Each arm of a motorised coil tong is pushed by a rack at its side, which tries to twist it in the beam. A bronze shoe under the arm's tail straddles the part asked for here, and so keeps the arm straight.

- Base: a flat steel plate, 25 thick, reaching 520 to each side of the beam's middle.
- Shoe: 120 long and 60 wide, with 0.5 play at each flank. Its cheeks hang down to 7.5 above the plate.
- The shoe's centre travels from −400 to +450.
- Sideways force is up to 16 kN, if one leg jams.
- About 18 kN presses down when the tong stands on its feet.
- At +450 grease must come up through the part from a nipple below the plate.
- 40 pieces a year, two for each tong.

This is a straight rail with light loads, so plain S355 bar, sawn and drilled, does it. I blacken it rather than paint it, because paint would wear off into the grease.

The bar is 980 long; the shoe covers 970 of that. At 20 high it gives the shoe's cheeks 12.5 of flank. Over the straight part of the shoe, some 108 long, 16 kN presses with 16,000 / (108 × 12.5) = 12 N/mm².

It is 25 wide, because the countersunk M8 heads are sunk by 1 and need almost 20. That leaves 2.5 of steel on each side, and the heads stay clear of the shoe when it rests on top. Seven screws at a pitch of 155 hold it against the side force. A 6 mm hole, 425 from the bar's middle, lines up with the nipple.

The part in FreeCAD (millimetres):

```python
"""Guide bar. x is measured from the bar's own middle, which lies at +25 from the beam's middle; z from the top of the base plate."""

import FreeCAD as App
import Part
from FreeCAD import Vector

OPENING_MIN, OPENING_MAX = 600, 2300  # between the toes; for coils from 1,000 to 2,250 wide, which lie 140 or more on each tread
LEG_X = 1300  # inner face from the slew axis
REACH = 260
GREASE_D = 6
BAR_L, BAR_W, BAR_H, BAR_SCREW_PITCH = 980, 25, 20, 155  # keeps a tongue's nose in line
CLEARANCE = {3: 3.4, 4: 4.5, 5: 5.5, 6: 6.6, 8: 9, 10: 11, 12: 13.5, 16: 17.5, 20: 22}  # ISO 273 medium

SHUT, OPEN = (opening / 2 + REACH - LEG_X for opening in (OPENING_MIN, OPENING_MAX))

# M8 countersunk screws, with their heads 1 below the top face
screw_d, below = 8, 1
d = CLEARANCE[screw_d]
sink = 2.24 * screw_d + 2 * below
sink_depth = (sink - d) / 2

holes = []
for k in range(-3, 4):
    x = k * BAR_SCREW_PITCH
    holes.append(Part.makeCylinder(d / 2, BAR_H, Vector(x, 0, 0)))
    holes.append(Part.makeCone(d / 2, sink / 2, sink_depth, Vector(x, 0, BAR_H - sink_depth)))

# Grease hole, over the belly nipple when the tongue is fully open
holes.append(Part.makeCylinder(GREASE_D / 2, BAR_H, Vector((OPEN - SHUT) / 2, 0, 0)))

bar = Part.makeBox(BAR_L, BAR_W, BAR_H, Vector(-BAR_L / 2, -BAR_W / 2, 0))
bar = bar.cut(holes).removeSplitter()

result = bar
Part.show(result)
```
